Outer shell of a six-rotor drone, 200 a year. It keeps rain out and holds six arm sockets, 60° apart, the first along +x. An inner metal frame takes most of the bending from 42 N up at radius 600 on each arm. Radio aerials sit inside.

Datum: centre axis and flat underside (z 0), nose at -y, mm.
- Sockets: tail 42.3 diameter, 30 long, flange 47; flange seat at radius 313, z 49; four M2.5 screws 14.5 further in.
- Hatch ring, radius 135 to 148, bonded on at z 97. Frame tabs, up to 5 wide, rise into it to radius 144: one over each arm, two midway between arms, 39 apart.
- Leg tubes, 14 diameter, cross at y ±65, z 6, straight to x ±89, then bend down 31° at radius 72.
- Leg saddles, 8 x 36, pass through at x ±83, y ±65.
- M16 payload socket at y -99.
- Tail: M7 button low down; latch with two M2 screws 21 apart.
- Hinge screw tips, M2, at x ±9, y -138.5.

The shell must be hollow with six stubs, pass radio, and stay cheap at 200 a year. Rotational moulding in PA6 makes it in one piece from a simple split tool. Carbon would screen the aerials.

The tool parts in the plane of the stubs, so the lens shape and the flared leg channels draw freely. The wall is 2.5 mm. The stubs taper from 60 mm to 47 and run into the lens with 18 mm blends, which spread the arm's load.

The moulded inside is untooled, so each stub is bored to 42.5 mm for 40 mm, leaving 0.1 mm of glue round the socket. In a 2.5 mm wall the bore would take only 0.25 mm a side, and the moulded wall scatters by 0.5 mm: a thin stub would not clean up, and its glue would grow to 0.35 mm. So the stubs' ends are moulded 3 mm thick, the extra on the inside, by heating the tool more there. In the stub's straight part the bore then takes 0.75 mm a side, and 0.25 mm off a thin one. It runs 10 mm past the socket, because the thicker wall would foul the inner frame, which reaches into the stub. The router opens a 270 mm hatch with eighteen notches, 6 mm wide, that clear the frame's tabs. The channels stop 0.5 mm above the leg tubes. The saddle windows are 10 x 39 mm: 1 mm of sealant at the sides, 1.5 mm at the ends and 0.7 mm at the corners, and no bolt squeezing the nylon. A 4.5 mm hole in the middle of the belly drains only the floor between the leg channels. These stand up inside like dams, so water would lie about 7 mm deep at nose and tail, round the payload socket too. Two more 4.5 mm holes, at x 30, y ±95, drain these ends.

The model, in CadQuery:

```python
"""Body. The origin is on the centre axis, 332 below the brief's datum: the flat underside lies at z = 332."""

import math
import cadquery as cq

ARM_Z = 381  # plane of the six stubs
ARM_ANGLES = [240 - 60 * k for k in range(6)]  # rotors 1 to 6, clockwise from the nose (-y)
BAY = 30  # degrees from a stub to the pair of frame tabs before it
BED = 1
M2_CLEAR = 2.2
M25_CLEAR = 2.7
M4_CLEAR = 4.5
WALL = 2.5
BELLY_Z = 332
SEAM_Z = 429
LENS = [(112, BELLY_Z), (138, 337), (160, 348), (175, 365), (179, ARM_Z), (175, 399), (165, 416), (154, SEAM_Z)]  # radius, height
LENS_WAYS = [(1, 0), (-2, 2.2)]  # its direction at the belly and at the seam
HATCH_R = 135
RIM_NOTCH_AT = 141.5
RIM_NOTCH_W = 6
STUB_END, STUB_D, STUB_BORE, STUB_BLEND = 313, 47, 42.5, 18
STUB_END_WALL = 3  # as moulded; the extra, on the inside, lets the bore clean up a thin stub
STUB = [(130, 30), (195, 29.5), (232, 29), (260, 27), (288, STUB_D / 2)]  # distance from the centre, radius
CHANNEL_HALF, CHANNEL_W, CHANNEL_RAMP, CHANNEL_FLARE, CHANNEL_R, CHANNEL_LIP = 111, 18, 34, 4, 3, 6  # two channels in the belly take the leg tubes
HINGE_Y = -152
BODY_LEAF_HOLE = (9, 13.5)
LATCH_DOWN = 14
LATCH_SCREW_X = 10.5
SOCKET_TAIL = 30
STUB_SCREW = -14.5
ARCH_D = 14
ARCH_Y = 65
ARCH_Z = 338
STUD_X = 83
RAIL_T = 8
SADDLE_HALF = 18
SADDLE_WINDOW = (RAIL_T + 2 * BED, 2 * SADDLE_HALF + 3 * BED, 2.5)  # in the belly: wide, long, corner
FEET = [(sx, sy) for sy in (1, -1) for sx in (1, -1)]
SADDLES = [(sx * STUD_X, sy * ARCH_Y) for sx, sy in FEET]
PAYLOAD_Y = -99
PAYLOAD_HOLE = 16.4
CHANNEL_Z = ARCH_Z + ARCH_D / 2 + 0.5
BRACKET_W = 44
BRACKET_BAR = 5
BUTTON_UP = 50
BUTTON_TURN = 12
BUTTON_HOLE = 7.2
DRAINS = [(0, 0), (30, 95), (30, -95)]  # between the channels, at the tail and at the nose


def turned(angle):
    """A turn about the centre axis."""
    return cq.Location((0, 0, 0), (0, 0, 1), angle)


def lens_curve():
    return cq.Edge.makeSpline([cq.Vector(*p) for p in LENS], tangents=[cq.Vector(*way).normalized() for way in LENS_WAYS])


def lens_points(wall, count=20):
    """The body's profile from belly to seam, one wall further in."""
    curve = lens_curve()
    last = 1 - 0.45 * wall / curve.Length()
    points = []
    for k in range(count + 1):
        p, way = curve.positionAt(last * k / count), curve.tangentAt(last * k / count)
        points.append((p.x - wall * way.y, p.y + wall * way.x))
    return points


def lens_place(along):
    """On the body's tail, this far up its profile from the belly's edge; z points out of the skin, y up the slope."""
    curve = lens_curve()
    t = along / curve.Length()
    p, way = curve.positionAt(t), curve.tangentAt(t)
    return cq.Location(cq.Plane((0, p.x, p.y), (-1, 0, 0), (0, way.y, -way.x)))


def latch_place():
    return lens_place(lens_curve().Length() - LATCH_DOWN)


def button_place():
    return turned(BUTTON_TURN) * lens_place(BUTTON_UP)


def coupling_place(angle):
    """The end of a stub: z points outward, x up."""
    return turned(angle) * cq.Location(cq.Plane((STUB_END, 0, ARM_Z), (0, 0, 1), (1, 0, 0)))


def radial_places(radius, at):
    """Four screw seats round a coupling, z pointing out of the tube."""
    return [turned(turn) * cq.Location((radius, 0, at), (0, 1, 0), 90) for turn in (0, 90, 180, 270)]


def rim_notches():
    """The ends of the notches in the body's rim, x outward: one over each arm, two midway between arms, for the frame's tabs."""
    stile = (BRACKET_W - BRACKET_BAR) / 2
    return [turned(a - turn) * cq.Location((RIM_NOTCH_AT, side, 0)) for a in ARM_ANGLES for turn, side in ((0, 0), (BAY, stile), (BAY, -stile))]


def channel(wall):
    """The hollow in the belly for one leg tube, grown by a wall."""
    deep = CHANNEL_Z - BELLY_Z + 3
    ramp, side = math.atan2(deep, CHANNEL_RAMP), math.atan2(deep, CHANNEL_FLARE)
    return (
        cq.Workplane("XY", origin=(0, 0, CHANNEL_Z + wall))
        .rect(2 * (CHANNEL_HALF + wall * math.tan(ramp / 2)), CHANNEL_W + 2 * wall * math.tan(side / 2))
        .workplane(offset=-deep - wall)
        .rect(2 * (CHANNEL_HALF + CHANNEL_RAMP + wall / math.sin(ramp)), CHANNEL_W + 2 * (CHANNEL_FLARE + wall / math.sin(side)))
        .loft(ruled=True)
        .edges("not <Z")
        .fillet(CHANNEL_R + wall)
    )


def stub(wall, past):
    rows = [(x, r - wall) for x, r in STUB]
    if wall:
        rows[-1] = (STUB[-1][0], STUB_D / 2 - STUB_END_WALL)
    return (
        cq.Workplane("XY", origin=(0, 0, ARM_Z))
        .spline(rows, tangents=[(1, 0), (1, 0)])
        .lineTo(STUB_END + past, rows[-1][1])
        .lineTo(STUB_END + past, 0)
        .lineTo(rows[0][0], 0)
        .close()
        .revolve(360, (0, 0, 0), (1, 0, 0))
    )


def at_stub_root(edge):
    """Whether an edge runs round a stub where it leaves the lens."""
    ends = (edge.startPoint(), edge.endPoint())
    return all(math.hypot(p.x, p.y) < 200 and abs(p.z - ARM_Z) < 35 for p in ends)


def hull(wall=0, past=0):
    """The body as a closed solid; with a wall, the room inside it. The stubs run on by past."""
    points = lens_points(wall)
    body = (
        cq.Workplane("XZ")
        .spline(points)
        .lineTo(0, points[-1][1])
        .lineTo(0, points[0][1])
        .close()
        .revolve(360, (0, 0, 0), (0, 1, 0))
        .rotate((0, 0, 0), (0, 0, 1), BAY)
    )
    arm = stub(wall, past)
    for angle in ARM_ANGLES:
        body = body.union(arm.rotate((0, 0, 0), (0, 0, 1), angle))
    body = body.edges().filter(at_stub_root).fillet(STUB_BLEND + wall)
    for y in (ARCH_Y, -ARCH_Y):
        body = body.cut(channel(wall).translate((0, y, 0)))
    return (
        body.faces("<Z or %REVOLUTION")  # the skin: the channels' lips are its only low edges besides the belly's circle
        .edges("not %CIRCLE")
        .filter(lambda e: max(e.startPoint().z, e.endPoint().z) < ARM_Z - 30)
        .fillet(CHANNEL_LIP - wall)
    )


def body_holes():
    """Each drilled hole of the body: its mouth (z out of the skin) and diameter."""
    holes = [(coupling_place(a) * place, M25_CLEAR) for a in ARM_ANGLES for place in radial_places(STUB_D / 2, STUB_SCREW)]
    holes += [(cq.Location((x, y, BELLY_Z), (1, 0, 0), 180), M4_CLEAR) for x, y in DRAINS]  # they drain the floor on both sides of each channel, and let the air in and out
    holes += [(cq.Location((s * BODY_LEAF_HOLE[0], HINGE_Y + BODY_LEAF_HOLE[1], SEAM_Z)), M2_CLEAR) for s in (1, -1)]  # for the tips of the hinge's screws
    holes += [(latch_place() * cq.Location((s * LATCH_SCREW_X, 0, 0)), M2_CLEAR) for s in (1, -1)]
    return holes + [(button_place(), BUTTON_HOLE)]


body = hull().cut(hull(WALL, 1))

# hatch
seam = cq.Workplane("XY", origin=(0, 0, SEAM_Z))
body = body.cut(seam.circle(HATCH_R).extrude(-WALL - BED))
notches = (
    cq.Workplane("XY", origin=(0, 0, SEAM_Z))
    .pushPoints([end * cq.Location((-10, 0, 0)) for end in rim_notches()])
    .slot2D(20 + RIM_NOTCH_W, RIM_NOTCH_W)
    .extrude(-WALL - BED)
)
body = body.cut(notches)

# the saddles reach out here, bedded in sealant, so that no bolt clamps the nylon
window_depth = CHANNEL_Z + WALL + BED - BELLY_Z
windows = (
    cq.Workplane("XY", origin=(0, 0, BELLY_Z))
    .pushPoints(SADDLES)
    .rect(SADDLE_WINDOW[0], SADDLE_WINDOW[1])
    .extrude(window_depth)
    .edges("|Z")
    .fillet(SADDLE_WINDOW[2])
)
payload = cq.Workplane("XY", origin=(0, PAYLOAD_Y, BELLY_Z)).circle(PAYLOAD_HOLE / 2).extrude(window_depth)
body = body.cut(windows).cut(payload)

# seats of the sockets
seats = (
    cq.Workplane("XY")
    .pushPoints([coupling_place(a) for a in ARM_ANGLES])
    .cylinder(2 * (SOCKET_TAIL + 10), STUB_BORE / 2)  # on past the sockets, so that the thicker wall clears the frame
)
body = body.cut(seats)

for d in (M2_CLEAR, M25_CLEAR, M4_CLEAR, BUTTON_HOLE):
    places = [place for place, size in body_holes() if size == d]
    body = body.cut(cq.Workplane("XY").pushPoints(places).cylinder(4 * WALL, d / 2))

result = body
```
